Two bars run across under the liquid tank of a spraying drone, from the landing gear on one side to that on the other. Each helps to carry the tank, the battery above it and the pump below.

Measured from the middle of the bar:
- Both ends hang on upright M4 bolts at ±192 mm, whose heads lie under the bar and hold it up against shallow round saddles for 19.05 mm diameter.
- Two rings with 19.35 mm bore and 16 mm width sit at ±48 and bring the load. Each presses down with 40 N in a hover and 300 N in a hard landing.
- One of the two bars also carries spray nozzles, clamped on 19.05 mm at ±124.
- The legs leave 440 mm of room.
- Spray drips on it all day.

200 a year are needed.

A hard landing sets the size. Each ring stands 144 mm in from its bolt, so the middle of the bar bends with 300 N × 144 mm = 43 N m.

The saddles fix the outside at 19.05 mm, which leaves the wall and the material to choose. Drawn 6061-T6 tube with a 1.0 mm wall has a section modulus of 243 mm³ and sees 178 MPa, against a yield near 240. A solid bar would weigh five times as much for strength that isn't needed.

The tube is sawn to 416 mm, which leaves 16 mm beyond each bolt. It has two 4.5 mm cross holes, drilled in a jig so that they line up. They lie at the supports, where the bending has run out. Nozzles and rings only grip or surround the bar, so the loaded stretch has no holes. Anodising protects it from the chemicals.

CAD program (FreeCAD, mm):

```python
"""Cross bar."""

import FreeCAD as App
import Part
from FreeCAD import Vector

CLEAR = {4: 4.5}  # clearance holes
TUBE_D = 19.05
TUBE_WALL = 1.0
BAR_L = 416
BAR_BOLTS = 384


def tube(d, wall, start, end, holes=()):
    """A tube along z, with its cross holes."""
    base = Vector(0, 0, start)
    piece = Part.makeCylinder(d / 2, end - start, base)
    piece = piece.cut(Part.makeCylinder(d / 2 - wall, end - start, base))
    for z, hole in holes:
        drill = Part.makeCylinder(hole / 2, d + 2, Vector(-d / 2 - 1, 0, z), Vector(1, 0, 0))
        piece = piece.cut(drill)
    return piece


CROSS_BAR = (TUBE_D, TUBE_WALL, -BAR_L / 2, BAR_L / 2, ((-BAR_BOLTS / 2, CLEAR[4]), (BAR_BOLTS / 2, CLEAR[4])))

result = tube(*CROSS_BAR)
Part.show(result)
```
